This is the rear wall of a 6U CubeSat and carries two of its four dispenser rails: 226.3 mm over the rails, 340.5 mm long, rails 8.5 mm wide, outer edges rounded 1 mm, nothing proud on the sliding faces but two sprung switch buttons. Heights run from the lower feet, x from mid-width, positive to the left as seen from outside, depth from the rail face. Ribs 5.5 mm wide stand at x ±108.75, with M2.5 end threads at heights 15, 106.5, 234 and 325.5. Equipment bears at depth 4 mm on M2.5 screws, mainly at x ±27.5 and ±87.5 in rows at 17.5, 106.5, 125.5 and 215, located by 2 mm dowels. A radiator lies at depth 1 mm on M3 screws at x ±20 and 94.5; its boss reaches inward at x 58 to 95, height 242 to 314. A telescope looks out at x -57.5, height 190. The rail at x -108.75 holds a wing's three hinge brackets by M2 screws at heights 35, 43, 171, 179, 252 and 260. Behind the other rail sit two switches at heights 145 and 170, each on M2 screws 6 mm above and below; their 3 mm buttons pass through the rail and stand 1.2 mm proud until the dispenser presses them flush. Centre ribs 30 mm wide are held by M2 screws at x ±5.8, heights 11.3 and 329.2. Antennas are screwed to the wall's lower edge with M2 at x ±38 and ±89, depth 3.5 mm. Each rail takes 690 N lengthwise at launch. Two are needed a year.

The rails must be straight and exactly spaced, so both are cut in one piece with the wall between them. For two a year that means milling 6061-T6 from 10 mm plate: outside first, then inside, with edge threads in a jig.

The bearing planes at 1 and 4 mm depth leave a 3 mm web. Six windows of 78.5 x 78 mm lighten it and pass the radiator's boss and the telescope's view; their R8 corners suit a stout cutter. Narrow slots and a slotted spine take out more, and rims stiffen the edges.

The web stops 7 mm short of each end, which leaves the feet. A rail is weakest at a screw hole, with about 32 mm² even without the web, so 690 N gives at most 22 MPa.

Ribs sit in seats 0.8 mm deep, which locate them in height but narrow the rails' side faces to 7.7 mm there. Rail screws are countersunk 0.25 mm below the sliding face, so that no head rubs. Hard anodising protects the rails against wear.

The model, in build123d:

```python
"""Rear frame. z is the height and y the depth from the rail face, but x runs against the brief's: what the brief has at x -108.75 is cut at 108.75.
The lists of places keep the brief's x, and left, here as seen from inside, is its negative side. The branches for front belong to the opposite wall and are idle here."""

from build123d import *

PITCH = {1.6: 0.35, 2: 0.4, 2.5: 0.45, 3: 0.5, 12: 1.5}
CLEAR = {1.6: 1.8, 2: 2.4, 2.5: 2.9, 3: 3.4}
SUNK_HEAD = 2.24  # ISO 10642, times the thread
RAIL_SINK = 0.25  # on the rails the heads lie this far under the sliding face, so that the largest head of the standard stays below it
DOWEL_D = 2
DOWEL_FROM = 20
WIDTH, DEPTH, HEIGHT = 226.3, 100, 340.5  # CubeSat Design Specification, 6U
RAIL, RAIL_R, FOOT = 8.5, 1, 7  # CubeSat Design Specification rails
EDGE_BREAK = 0.3  # on the feet's corners
RECESS, WEB, RIM_W, RIM_H = 1, 3, 5, 5.5
MID, TOP = HEIGHT / 2, HEIGHT - FOOT
RAIL_X = WIDTH / 2 - RAIL
COLUMN, BAY_PITCH = 57.5, 107.75
BAYS = (MID - BAY_PITCH, MID, MID + BAY_PITCH)
WINDOW_W, WINDOW_H, WINDOW_R = 78.5, 78, 8
SLOT_W, SLOT_H, SLOT_R = 85, 11.5, 2.5
SLOTS = (MID - 54, MID + 54)
SPINE_W, SPINE_R = 12, 2.5
SPINE_SLOTS = ((32.5, 100.5), (113, 119.5), (131.5, 209), (221, 227.5), (239.5, 307.5))
LEVELS = (17.5, 106.5, 125.5, 215, 234, 323)  # the rows of countersunk holes
FIX, SPINE_FIX = 30, 7.3
PANEL_FIX_X, PANEL_FIX_Z = (20, 94.5), (15, 106, 126, 214.5, 234.5, 325.5)
EDGE_FIX_X, EDGE_FIX_Y = (38, 89), 46.5
RIB_X = 108.75
RIB_W = 5.5
RIB_SEAT = 0.8
END_RIB_H = 11.5
END_RIB_SCREW = 8
LADDER_H = 29
LADDER_SCREW = 9.5
LADDERS = (LEVELS[1] + LADDER_SCREW, LEVELS[4] - LADDER_SCREW)
RAIL_SCREWS = (FOOT + END_RIB_SCREW, LEVELS[1], LEVELS[4], TOP - END_RIB_SCREW)
CENTRE_W = 30
CENTRE_SCREW_X, CENTRE_SCREW_Z = 5.8, 4.3
RELIEF_H, RELIEF_D, RELIEF_R = 7, 0.4, 2
SWITCH_Z = 312
SWITCH_FIX = 6.5
RAIL_SWITCH_Z = (145, 170)
RAIL_SWITCH_FIX = 6
RAIL_BUTTON_HOLE = 3.2
UPRIGHT_Z, UPRIGHT_X = 279.5, 14
RIGHT_ROOT = (102, -54)
HINGES = ((281, 1), (150, -1), (64, 1))  # height, and whether the moving leaf lies above or below
LEAF_SCREWS = (17.5, 21.5, 25.5)
KNUCKLE_GAP = 7
BRACKET_SCREWS = LEAF_SCREWS[::2]
INNER_MIDDLE = 39.4
CORD_PITCH = 20
EYE_D = 1.2
EYE_Z = (FOOT + 4.5, TOP - 4.5)
LEAD_X, LEAD_Z, LEAD_SLOT_W = 101.5, 185.5, 4.2  # a slot for a lead in the opposite wall; not cut here
SIS_X = -(RIB_X - RIB_W / 2)
CAN_D = 79
CAN_Z = 190
LID_EARS = ((-FIX, LEVELS[3] - CAN_Z), (FIX, LEVELS[3] - CAN_Z), (44, -15))
CAN_EARS = ((-FIX, LEVELS[4] - CAN_Z), (COLUMN - SPINE_FIX, LEVELS[3] - CAN_Z))
Y = Vector(0, 1, 0)
Z = Vector(0, 0, 1)
DOWN = (Align.CENTER, Align.CENTER, Align.MAX)
BOTH = (-1, 1)


def facing(way, points):
    """Places on a face that looks along way."""
    return [Location(Plane(tuple(p), z_dir=way)) for p in points]


def drilled(places, d, depth, blind=False):
    with Locations(*places):
        Cylinder(d / 2, depth, align=DOWN, mode=Mode.SUBTRACT)
        if blind:
            with Locations((0, 0, -depth)):
                Cone(0, d / 2, 0.3 * d, align=DOWN, mode=Mode.SUBTRACT)


def tapped(places, m, depth, blind=True):
    drilled(places, m, depth)
    if blind:
        drilled(places, m - PITCH[m], depth + 2 * PITCH[m], blind=True)


def countersunk(places, m, depth, sunk=0):
    drilled(places, CLEAR[m], depth)
    with Locations(*places):
        Cone(m / 2, SUNK_HEAD * m / 2 + sunk, (SUNK_HEAD - 1) * m / 2 + sunk, align=DOWN, mode=Mode.SUBTRACT)


def between(a0, a1, b0, b1, radius=0, mode=Mode.ADD):
    """A rectangle by its edges."""
    with Locations(((a0 + a1) / 2, (b0 + b1) / 2)):
        if radius:
            RectangleRounded(abs(a1 - a0), abs(b1 - b0), radius, mode=mode)
        else:
            Rectangle(abs(a1 - a0), abs(b1 - b0), mode=mode)


def across_y(y):
    """A sketch plane with x and z as its axes; a negative amount extrudes toward +y."""
    return Plane.XZ.offset(-y)


def frame_screws(front):
    """Where M2.5 screws hold the units to a side frame, as x and z of the satellite."""
    units = [(-COLUMN + s * FIX, z) for z in LEVELS[:2] for s in BOTH] + [(COLUMN + s * FIX, z) for z in LEVELS[:4] for s in BOTH]
    units += [(UPRIGHT_X, UPRIGHT_Z + s * FIX) for s in BOTH]
    telescope, boom = [(x - COLUMN, CAN_Z + z) for x, z in CAN_EARS], [(s * SPINE_FIX, z) for z in LEVELS[2:4] for s in BOTH]
    return units + (telescope if front else boom)


SWITCH_FIXES = [(s * SWITCH_FIX, SWITCH_Z) for s in BOTH]
CENTRE_FIX = [(s * CENTRE_SCREW_X, z) for z in (FOOT + CENTRE_SCREW_Z, TOP - CENTRE_SCREW_Z) for s in BOTH]
LID_FIX = [(x - COLUMN, CAN_Z + z) for x, z in LID_EARS]
DOWELS = [(x + s * DOWEL_FROM, z) for x, z in ((-COLUMN, LEVELS[0]), (COLUMN, LEVELS[0]), (COLUMN, LEVELS[2]), (-COLUMN, LEVELS[3])) for s in BOTH]
DOWELS += [(UPRIGHT_X, UPRIGHT_Z + s * DOWEL_FROM) for s in BOTH]
RAIL_SWITCH_FIXES = [(RIB_X, z + s * RAIL_SWITCH_FIX) for z in RAIL_SWITCH_Z for s in BOTH]
RIGHT_EYES = [RIGHT_ROOT[0] - INNER_MIDDLE + s * CORD_PITCH / 2 for s in BOTH]
PANEL_FIX = [(s * x, z) for s in BOTH for x in PANEL_FIX_X for z in PANEL_FIX_Z]
BRACKET_Z = [z - way * (KNUCKLE_GAP / 2 + s) for z, way in HINGES for s in BRACKET_SCREWS]
front = False

hand, back = 1 if front else -1, RECESS + WEB
with BuildPart() as frame:
    with BuildSketch(across_y(RECESS)):
        between(-RIB_X, RIB_X, FOOT, TOP)
        with Locations(*[(s * COLUMN, z) for s in BOTH for z in BAYS]):
            RectangleRounded(WINDOW_W, WINDOW_H, WINDOW_R, mode=Mode.SUBTRACT)
        with Locations(*[(s * COLUMN, z) for s in BOTH for z in SLOTS]):
            RectangleRounded(SLOT_W, SLOT_H, SLOT_R, mode=Mode.SUBTRACT)
        for z0, z1 in SPINE_SLOTS:
            between(-SPINE_W / 2, SPINE_W / 2, z0, z1, SPINE_R, Mode.SUBTRACT)
        if front:
            with Locations((-COLUMN, CAN_Z)):
                Circle(CAN_D / 2 + 0.2, mode=Mode.SUBTRACT)
            SlotCenterPoint((COLUMN + WINDOW_W / 2, LEAD_Z), (LEAD_X, LEAD_Z), LEAD_SLOT_W, mode=Mode.SUBTRACT)
    extrude(amount=-WEB)
    with BuildSketch(across_y(back)):  # rims, parted for the centre ribs
        between(-RIB_X, RIB_X, FOOT, TOP)
        between(SIS_X, -SIS_X, FOOT + RIM_H, TOP - RIM_H, 2, Mode.SUBTRACT)
        between(-CENTRE_W / 2 - 0.1, CENTRE_W / 2 + 0.1, 0, HEIGHT, mode=Mode.SUBTRACT)
    extrude(amount=WEB - RIM_W)
    with BuildSketch(across_y(0)):
        for s in BOTH:
            between(s * RAIL_X, s * WIDTH / 2, 0, HEIGHT)
    extrude(amount=-back)
    with BuildSketch(across_y(back)):  # behind the web the rails make room for the boards
        for s in BOTH:
            between(s * RAIL_X, s * WIDTH / 2, 0, HEIGHT)
        between(SIS_X, -SIS_X, FOOT, TOP, 2, Mode.SUBTRACT)
    extrude(amount=back - RAIL)
    fillet([e for e in frame.edges().filter_by(Axis.Z) if abs(e.center().X) > WIDTH / 2 - 0.1 and e.center().Y < 0.1], RAIL_R)
    with BuildSketch(across_y(0)):  # the feet's corners are broken
        with Locations(*[(s * x, z) for s in BOTH for x in (RAIL_X, WIDTH / 2) for z in (0, HEIGHT)]):
            RegularPolygon(EDGE_BREAK, 4)
    extrude(amount=-RAIL, mode=Mode.SUBTRACT)
    with BuildSketch(across_y(0)):  # two reliefs in the left rail's side
        for z in RAIL_SCREWS[2:]:
            with Locations((-hand * (WIDTH / 2 + RAIL / 2 - RELIEF_D), z)):
                RectangleRounded(RAIL, RELIEF_H + 2 * RELIEF_D, RELIEF_R)
    extrude(amount=-RAIL, mode=Mode.SUBTRACT)
    with BuildSketch(across_y(RAIL)):  # seats of the ribs
        for z0, z1 in [(FOOT, FOOT + END_RIB_H), (TOP - END_RIB_H, TOP)] + [(z - LADDER_H / 2, z + LADDER_H / 2) for z in LADDERS]:
            between(-WIDTH, WIDTH, z0 - 0.05, z1 + 0.05)
    extrude(amount=RIB_SEAT, mode=Mode.SUBTRACT)

    def on_web(points, y=RECESS):
        return facing(-Y, [(hand * x, y, z) for x, z in sorted(set(points))])

    grid = [(s * x, z) for s in BOTH for x in (COLUMN - FIX, COLUMN + FIX) for z in LEVELS] + [(s * SPINE_FIX, z) for s in BOTH for z in LEVELS[1:5]]
    if front:
        grid = [p for p in grid if p not in LID_FIX]
    countersunk(on_web(grid + frame_screws(front) + SWITCH_FIXES + ([] if front else LID_FIX)), 2.5, WEB)
    countersunk(on_web(CENTRE_FIX), 2, WEB)
    tapped(on_web(PANEL_FIX), 3, WEB, blind=False)
    countersunk(on_web([(s * RIB_X, z) for s in BOTH for z in RAIL_SCREWS], 0), 2.5, RAIL, RAIL_SINK)
    if front:
        tapped(on_web([(RIGHT_ROOT[0], z) for z in BRACKET_Z]), 1.6, WEB, blind=False)
        drilled(on_web([(x, z) for x in RIGHT_EYES for z in EYE_Z]), EYE_D, RIM_W)
    else:
        countersunk(on_web([(-RIB_X, z) for z in BRACKET_Z] + RAIL_SWITCH_FIXES, 0), 2, RAIL, RAIL_SINK)
        drilled(on_web([(RIB_X, z) for z in RAIL_SWITCH_Z], 0), RAIL_BUTTON_HOLE, RAIL)
        drilled(on_web(DOWELS), DOWEL_D, WEB)
    for way, z in ((Z, TOP), (-Z, FOOT)):
        tapped(facing(way, [(s * x, DEPTH / 2 - EDGE_FIX_Y, z) for s in BOTH for x in EDGE_FIX_X]), 2, 3.6)
    drilled(facing(Z, [(s * (RAIL_X + RAIL / 2), RAIL / 2, HEIGHT) for s in BOTH]), 3.5, 2, blind=True)

result = frame.part
```
